A motor's spring-applied brake clamps its friction disc against this fixed plate with 120 N, and the plate takes half of the 1.3 N m that the brake holds. The disc rubs on its front face between radii 20 and 23.5 mm; the plate rests on three 5 mm spacers on radius 27 at 60, 180 and 300 degrees, each with an M3 bolt through it whose 3 mm high head lies behind the plate. The brake releases by only 0.15 mm, so the plate must stay flat and stiff; a toothed hub of 22.4 mm turns in the middle, the housing's bore is 68 mm, and a bearing boss of 39 mm begins 6 mm behind the front face. Each of 6,000 motors a year has one.

Flatness decides this part, as any error comes off a 0.15 mm release gap. It is blanked from 3 mm DC01 strip, ground on both faces to 2.8 mm and phosphated.

The disc needs support out to radius 23.5, so the plate is 50 mm across. Only at the bolts does it reach further, with 10 mm ears that end at radius 32, 2 mm inside the housing. The 28 mm bore clears the hub by 2.8 mm a side and leaves a ring 11 mm wide.

Taken as a straight beam between bolts 47 mm apart, that ring carries 40 N a span and bends 5 x 40 x 47³ / (384 x 206,000 x 20) = 0.013 mm, under a tenth of the gap. Holes of 3.4 mm pass the bolts, and 3.2 mm stay free between plate and bearing boss.

The model, in build123d:

```python
"""End plate."""

import math
from build123d import *

M3_CLEAR = 3.4
OUTER_POLE_R = 27
PLATE_T = 2.8
END_PLATE_D, END_PLATE_BORE, END_PLATE_EAR_D = 50, 28, 10
BOLT_ANGLES = (60, 180, 300)


def polar(r, degrees):
    return r * math.cos(math.radians(degrees)), r * math.sin(math.radians(degrees))


BRAKE_BOLTS = [polar(OUTER_POLE_R, a) for a in BOLT_ANGLES]


def circles(d, spots, z=0):
    with BuildSketch(Plane.XY.offset(z)) as sketch:
        with Locations(*spots):
            Circle(d / 2)
    return sketch.sketch


def eared_disc(d, bore, ear_d, ears):
    with BuildSketch() as sketch:
        Circle(d / 2)
        with Locations(*ears):
            Circle(ear_d / 2)
        fillet([v for v in sketch.vertices() if abs(math.hypot(v.X, v.Y) - d / 2) < 0.01 and abs(v.Y) > 0.01], 2)
        Circle(bore / 2, mode=Mode.SUBTRACT)
    return sketch.sketch


def end_plate_outline():
    return eared_disc(END_PLATE_D, END_PLATE_BORE, END_PLATE_EAR_D, BRAKE_BOLTS)


with BuildPart() as plate:
    extrude(end_plate_outline(), PLATE_T)
    extrude(circles(M3_CLEAR, BRAKE_BOLTS), PLATE_T, mode=Mode.SUBTRACT)

result = plate.part
```
